We need a forearm for a desktop robot arm, 100 a year, used indoors. It holds two servos.

Origin on the elbow axis (z), x toward the wrist, z = 0 at the elbow horn's face.
- Elbow servo: behind its horn, ear tops at z = -17.6, case 40.7 x 19.7, ears 54 long. It carries 0.29 N m, 0.85 at stall.
- Upper arm: in front of z = 0, about 31 wide at 39 from the elbow. The two links fold to 50° from each other.
- Wrist roll servo: axis along x at y = -5.2, z = -10.5, horn face at x = 93.2, 13.2 ahead of the ears' front. Case 22.2 x 11.8, centred on y = 0; ears 32.2 long with holes 27.8 apart; 29.7 from underside to spline tip. Stall torque 0.18 N m.
- The wrist turns from x = 92.2 onward, so nothing may stand beyond that.

Both servos must come out for repair.

Two servos at right angles decide this shape. It is PLA, printed on its side with the elbow pocket up, so the layers run along the arm. The front face at the elbow then lies 6.6 above the bed and needs support.

The elbow servo enters from behind, through an oval pocket 63 x 30, down to its ears. The front face there is at z = -3.6, clear of the upper arm.

The roll servo needs a window 12.9 wide about z = -10.5. With the front face still at -3.6, only 0.45 mm of wall would remain, so the arm steps out to z = 3 and is 27 thick there. The step starts at x = 38, where the forearm's edge has passed the upper arm even when folded to 50°.

The window is 31 long: the 29.7 servo drops in sideways and slides forward until its ears meet the wall at x = 80. Two countersunk screws come through that 10 mm wall from the end face, where a straight driver reaches them. The end face, at x = 90, stays 2.2 clear of the wrist.

The model, in CadQuery:

```python
"""Forearm. From the elbow's axis along x."""

import math
import cadquery as cq


class Servo:
    def __init__(self, length, width, ear, pitch, rows, up, nose, collar, collar_top, idler, face):
        self.length, self.width, self.ear = length, width, ear
        self.up, self.face = up, face
        self.collar, self.collar_top, self.idler = collar, collar_top, idler
        self.pitch = pitch
        self.mid = nose - length / 2  # middle of the case, from the output
        self.ear_holes = [(self.mid + end * pitch / 2, y) for end in (-1, 1) for y in rows]
        self.seat = face - ear  # from the ears' top to the horn's face


STANDARD = Servo(length=40.7, width=19.7, ear=2.4, pitch=49.5, rows=(-5, 5), up=10, nose=10.1,
                 collar=13, collar_top=12.4, idler=10, face=20)
MICRO = Servo(length=22.2, width=11.8, ear=2.4, pitch=27.8, rows=(0,), up=6.8, nose=5.9,
              collar=11.4, collar_top=10.8, idler=5.6, face=15.6)
SEAT_PLAY = 0.5  # round a servo's case
FIT = 0.3  # extra room and lead-in for a servo
PILOT_STANDARD = 2.3
CLEAR_MICRO = 2.3  # for 2 mm screws
SHAFT_HOLE = 17.5
FORE_L, FORE_TAIL_X, FORE_R, FORE_TAPER_X, FORE_TIP_H = 90, -5.5, 19.5, 22, 33
FORE_BACK, FORE_FRONT, FORE_BLOCK, FORE_TAIL_BACK, FORE_TAIL_FROM = -24, -3.6, 3, -19, 10
FORE_STEP, FORE_EDGE_R = (38, 43.5), 2.5
POCKET_X, POCKET_W = (-21, 42), 30
ROLL_SEAT, ROLL_Z, WINDOW_L, CHANNEL_D = 80, (FORE_BACK + FORE_BLOCK) / 2, 31, 5.5
ROLL_SHAFT_HOLE, ROLL_SCREW_SINK = 12, 4


def case_room(servo, depth):
    """The pocket that locates a servo's case, with its lead-in at z = 0."""
    size = servo.length + SEAT_PLAY, servo.width + SEAT_PLAY
    lead_in = (
        cq.Workplane("XY")
        .center(servo.mid, 0)
        .rect(size[0] + 2 * FIT, size[1] + 2 * FIT)
        .extrude(FIT, taper=45)
    )
    return cq.Workplane("XY").center(servo.mid, 0).rect(*size).extrude(depth).union(lead_in)


def servo_seat(servo, pilot, pilot_depth, shaft_hole):
    """What a link leaves free for a servo that comes shaft first: z = 0 is the face under the ears, +z goes into the link."""
    collar = (
        cq.Workplane("XY")
        .center(-servo.collar / 2, 0)
        .slot2D(1.3 * servo.idler + 1, servo.idler + 1)
        .extrude(servo.collar_top - servo.ear + FIT)
    )
    shaft = (
        cq.Workplane("XY")
        .workplane(offset=servo.up - servo.ear)
        .circle(shaft_hole / 2)
        .extrude(servo.face - servo.up)
    )
    pilots = cq.Workplane("XY").pushPoints(servo.ear_holes).circle(pilot / 2).extrude(pilot_depth)
    return case_room(servo, servo.up - servo.ear + FIT).union(collar).union(shaft).union(pilots)


ELBOW_SERVO = cq.Location((0, 0, 0), (0, 0, 1), 180)  # on the forearm, at the horn's face
ROLL_AXIS = cq.Location((ROLL_SEAT + MICRO.seat, MICRO.mid, ROLL_Z))
ALONG_X = cq.Plane((0, 0, 0), (0, -1, 0), (1, 0, 0)).location  # turns a servo's shaft to +x, its lead to -y

# The flanks bend into the taper with a radius of 300
bend = math.atan2(FORE_R - FORE_TIP_H / 2, FORE_L - FORE_TAPER_X)
bend_l = 300 * math.tan(bend / 2)
bend_from = FORE_TAPER_X - bend_l
bend_to = FORE_TAPER_X + bend_l * math.cos(bend), FORE_R - bend_l * math.sin(bend)
arm = (
    cq.Workplane("XY")
    .workplane(offset=FORE_BACK)
    .moveTo(FORE_L, -FORE_TIP_H / 2)
    .lineTo(bend_to[0], -bend_to[1])
    .tangentArcPoint((bend_from, -FORE_R), relative=False)
    .lineTo(FORE_TAIL_X, -FORE_R)
    .threePointArc((FORE_TAIL_X - FORE_R, 0), (FORE_TAIL_X, FORE_R))
    .lineTo(bend_from, FORE_R)
    .tangentArcPoint(bend_to, relative=False)
    .lineTo(FORE_L, FORE_TIP_H / 2)
    .close()
    .extrude(FORE_BLOCK - FORE_BACK)
)

# Seen from above: a step on the horn's side, and a tail that thins
tail = FORE_TAIL_X - FORE_R - 1
side_view = (
    cq.Workplane("XZ")
    .moveTo(tail, FORE_FRONT)
    .lineTo(FORE_STEP[0], FORE_FRONT)
    .lineTo(FORE_STEP[1], FORE_BLOCK)
    .lineTo(FORE_L, FORE_BLOCK)
    .lineTo(FORE_L, FORE_BACK)
    .lineTo(FORE_TAIL_FROM, FORE_BACK)
    .tangentArcPoint((tail, FORE_TAIL_BACK), relative=False)
    .close()
    .extrude(FORE_R + 1, both=True)
    .edges(cq.selectors.BoxSelector((FORE_STEP[0] - 1, -1, FORE_FRONT - 1), (FORE_STEP[1] + 1, 1, FORE_BLOCK + 1)))
    .fillet(5)
)
arm = (
    arm.intersect(side_view)
    .edges("not |Z")
    .filter(lambda e: abs(e.Center().y) > 1 or e.Center().x < FORE_TAIL_X)
    .fillet(FORE_EDGE_R)
)

# Elbow servo: an oval pocket down to its ears, then its seat
pocket = (
    cq.Workplane("XY")
    .workplane(offset=-STANDARD.seat)
    .center(sum(POCKET_X) / 2, 0)
    .slot2D(POCKET_X[1] - POCKET_X[0], POCKET_W)
    .extrude(FORE_BACK)
)
elbow_seat = servo_seat(STANDARD, PILOT_STANDARD, 9, SHAFT_HOLE).val()
arm = arm.cut(pocket).cut(elbow_seat.moved(cq.Location((0, 0, -STANDARD.seat)) * ELBOW_SERVO))

# Roll servo: it drops into the window and slides forward into its seat
window = (
    cq.Workplane("XY")
    .box(WINDOW_L, 2 * FORE_R, MICRO.width + SEAT_PLAY + 2 * FIT)
    .translate((ROLL_SEAT - WINDOW_L / 2, 0, ROLL_Z))
)
roll_seat = servo_seat(MICRO, CLEAR_MICRO, FORE_L - ROLL_SEAT, ROLL_SHAFT_HOLE).val()
arm = arm.cut(window).cut(roll_seat.moved(ROLL_AXIS * ALONG_X * cq.Location((0, 0, -MICRO.seat))))

# Its two screws come from the end face, where a straight driver reaches them and the wrist hides them
arm = (
    arm.copyWorkplane(cq.Workplane("YZ", origin=(FORE_L, 0, ROLL_Z)))
    .pushPoints([(side * MICRO.pitch / 2, 0) for side in (-1, 1)])
    .cskHole(CLEAR_MICRO, ROLL_SCREW_SINK, 90, depth=FORE_L - ROLL_SEAT)
)

# A groove runs out behind the window on each side
for side in (-1, 1):
    groove = cq.Plane((ROLL_SEAT - WINDOW_L + 1, side * 17.5, ROLL_Z), normal=(-1, side * 0.2, 0))
    arm = arm.cut(cq.Workplane(groove).circle(CHANNEL_D / 2).extrude(WINDOW_L + 2))

result = arm
```
